Two arms join a pool robot's floating carry bar to its sides. This job is the arm's outer shell; a flat ASA plate, 2.5 thick, closes its open back flush with the rim, with 0.25 mm of play all round and 0.7 more at its foot. Take the pivot's axis and the rim's plane as datum, with outward positive.

The bar is 66 mm across, with its axis 212 from the pivot. A 4.2 x 16 screw on that axis, driven from outside, fixes the arm to the bar and needs 11 mm of its length beyond the rim's plane. At the pivot, a pin with a 12 mm head goes in from outside and seats 13 mm behind the rim. The plate carries the pivot's hub, 32 across.

Someone may lift the robot full of water by one end of the bar: 200 N along the arm. It must flood and drain by itself. Stay within 20 mm outward, for the carton. Sun, chlorine, 40,000 a year.

A hollow shell with a plate welded to its ribs is stiff in bending for little plastic. The plate's edge is free in the rim, so the two are no closed box against twist. ASA bears the sun and welds to the ASA plate.

The shell widens from 42 mm at the pivot to 66 at the bar and is 16.5 deep, inside the 20 allowed. A middle rib and a ring of 31 mm round the pivot, both 1.6 thick, reach down to the plate and are welded to it, so load from the hub enters the outer face too.

A well just over 13 mm wide lets the pin's head through. The bar's screw clamps a 2.5 mm floor lying on the plate: 5 mm of its 16 is used up, and 11 remains for the bar.

The outer face has a panel sunk 5 mm, with leaning walls. Five slots through those walls let air and water pass. Because the walls lean, the slots lie along the mould's draw and need no slides. The lowest end 32 mm above the pivot; the water below them leaves by the play at the plate's foot.

The slots don't reach into the ring round the pivot. With the arm upright, a closed ring and the hollow hub would keep about 3 ml of water below the pin's well and, once under water, as much air above it. So the ring has two notches, 3 mm wide and 2 deep, in the edge that meets the plate: one at its lowest point, and one at its top, close beside the middle rib. The lower one leads the water to the play at the plate's foot, and the upper one leads the air to the slots. They cost 6 of the ring's 92 mm of weld.

CAD program (CadQuery, mm):

```python
"""Handle arm. Its ribs are welded to the arm's plate.

x runs outward from the robot's middle, with the rim's plane at 204; z runs up from the pool's floor, with the pivot's axis at 184.
"""

import math
import cadquery as cq

WALL = 2.5
DRAFT = 1
FINE_DRAFT = 0.6
LARGE_CLEAR = 4.5
HEAD_WELL = 9
RIB = 1.6
PIVOT_Z, ARM_L, BAR_D, ARM_FOOT_D = 184, 212, 66, 42
BAR_Z = PIVOT_Z + ARM_L
ARM_X = 204
ARM_ROWS = [(ARM_X, ARM_FOOT_D, BAR_D), (210.5, 41.6, 65.6), (220.5, 37, 53)]  # x, and the widths at pivot and bar
ARM_PANEL, ARM_PANEL_DEPTH, ARM_PANEL_SLOPE = (31, 36, 50), 5, 30  # a sunk panel: the centre of its lower round above the pivot, and its two widths
ARM_VENTS, ARM_VENT = [(36, 16.7), (117, 19.8)], (2.4, 8)  # in the panel's walls: above the pivot, and to each side
VENT_RELIEF = (1.1, 3.8, 4)  # how far outward, its depth and its draft
ARM_NOTCHES, ARM_NOTCH = [(0, -14.7), (3, 14.7)], (3, 4, 2)  # through the ring's edge on the plate, to drain and vent it: to the side of the pivot and above it; width, length and depth
ARM_HUB_D = 32
PIN_HEAD_D = 12


def at_x(x):
    return cq.Workplane("YZ", origin=(x, 0, 0))


def polar(r, degrees, centre=(0, 0)):
    return centre[0] + r * math.cos(math.radians(degrees)), centre[1] + r * math.sin(math.radians(degrees))


def pairs(*places):
    """Each place and its mirror image."""
    return [(s * a, b) for a, b in places for s in (1, -1)]


def disc(x, z, d, depth, draft):
    """A round that rises outward from x; it narrows by the draft as it goes."""
    head_r = d / 2 - depth * math.tan(math.radians(draft))
    return cq.Workplane(obj=cq.Solid.makeCone(d / 2, head_r, depth, cq.Vector(x, 0, z), cq.Vector(1, 0, 0)))


def slabs(x, length, width, depth, draft, places):
    """Blocks that rise outward from x; they narrow by the draft as they go."""
    narrowing = 2 * depth * math.tan(math.radians(draft))
    slab = (
        cq.Workplane("XY")
        .rect(length, width)
        .workplane(offset=depth)
        .rect(length - narrowing, width - narrowing)
        .loft(ruled=True)
        .val()
    )
    return at_x(x).pushPoints(places).eachpoint(lambda place: slab.moved(place), True, True)


def tapered(x, foot_z, foot_d, head_d):
    """An arm's outline: two rounds and their tangents."""
    lean = math.degrees(math.asin((head_d - foot_d) / 2 / (BAR_Z - foot_z)))
    foot = [polar(foot_d / 2, a, (0, foot_z)) for a in (180 + lean, 270, -lean)]
    head = [polar(head_d / 2, a, (0, BAR_Z)) for a in (-lean, 90, 180 + lean)]
    return (
        at_x(x)
        .moveTo(*foot[0])
        .threePointArc(foot[1], foot[2])
        .lineTo(*head[0])
        .threePointArc(head[1], head[2])
        .close()
    )


def arm_body(wall=0):
    (start, foot_d, head_d), face = ARM_PANEL, ARM_ROWS[-1][0]
    outlines = [
        tapered(x - wall * back, PIVOT_Z, foot - 2 * wall * side, head - 2 * wall * side).val()
        for (x, foot, head), back, side in zip(ARM_ROWS, (0.1, 0.3, 1), (1, 1, 0.7))
    ]
    panel = tapered(face - wall, PIVOT_Z + start, foot_d + wall, head_d + wall).extrude(-ARM_PANEL_DEPTH, taper=ARM_PANEL_SLOPE)
    return cq.Workplane(obj=cq.Solid.makeLoft(outlines, True)).cut(panel)


def arm_vents():
    """Two in each side wall of the panel, and one at its top, by which the arm's air leaves."""
    (width, length), floor = ARM_VENT, ARM_ROWS[-1][0] - ARM_PANEL_DEPTH - WALL
    sides = slabs(floor, width, length, 12, -DRAFT, pairs(*((y, PIVOT_Z + z) for z, y in ARM_VENTS)))
    top = slabs(floor, length - 2, width, 12, -DRAFT, [(0, BAR_Z + ARM_PANEL[2] / 2 - 1.7)])
    return sides.union(top)


def vent_reliefs():
    """They take away the feather edge that each side vent would leave inside"""
    floor = ARM_ROWS[-1][0] - ARM_PANEL_DEPTH - WALL
    outward, depth, draft = VENT_RELIEF
    return slabs(floor, *ARM_VENT, depth, draft, pairs(*((y + outward, PIVOT_Z + z) for z, y in ARM_VENTS)))


plate, face = ARM_X + WALL, ARM_ROWS[-1][0]

# bosses and ribs
ribs = (
    slabs(plate, RIB, ARM_L, face - plate, -FINE_DRAFT, [(0, PIVOT_Z + ARM_L / 2)])
    .union(disc(plate, PIVOT_Z, ARM_HUB_D - 1, face - plate, -FINE_DRAFT))
    .cut(disc(plate, PIVOT_Z, ARM_HUB_D - 1 - 2 * RIB, face - plate, FINE_DRAFT))
    .cut(slabs(plate, *ARM_NOTCH, DRAFT, [(y, PIVOT_Z + z) for y, z in ARM_NOTCHES]))
    .union(disc(face - 8, PIVOT_Z, PIN_HEAD_D + 4.4, 8, -DRAFT))
    .union(disc(plate, BAR_Z, HEAD_WELL + 4, face - plate, -DRAFT))
    .intersect(arm_body(WALL / 2))
)

arm = (
    arm_body()
    .cut(arm_body(WALL))
    .union(ribs)
    .cut(disc(face - 8, PIVOT_Z, PIN_HEAD_D + 1, 8, -DRAFT))
    .cut(disc(plate + WALL, BAR_Z, HEAD_WELL - 0.4, 15, -DRAFT))
    .cut(at_x(plate).center(0, BAR_Z).circle(LARGE_CLEAR / 2).extrude(WALL))
    .cut(arm_vents())
    .cut(vent_reliefs())
)

result = arm
```
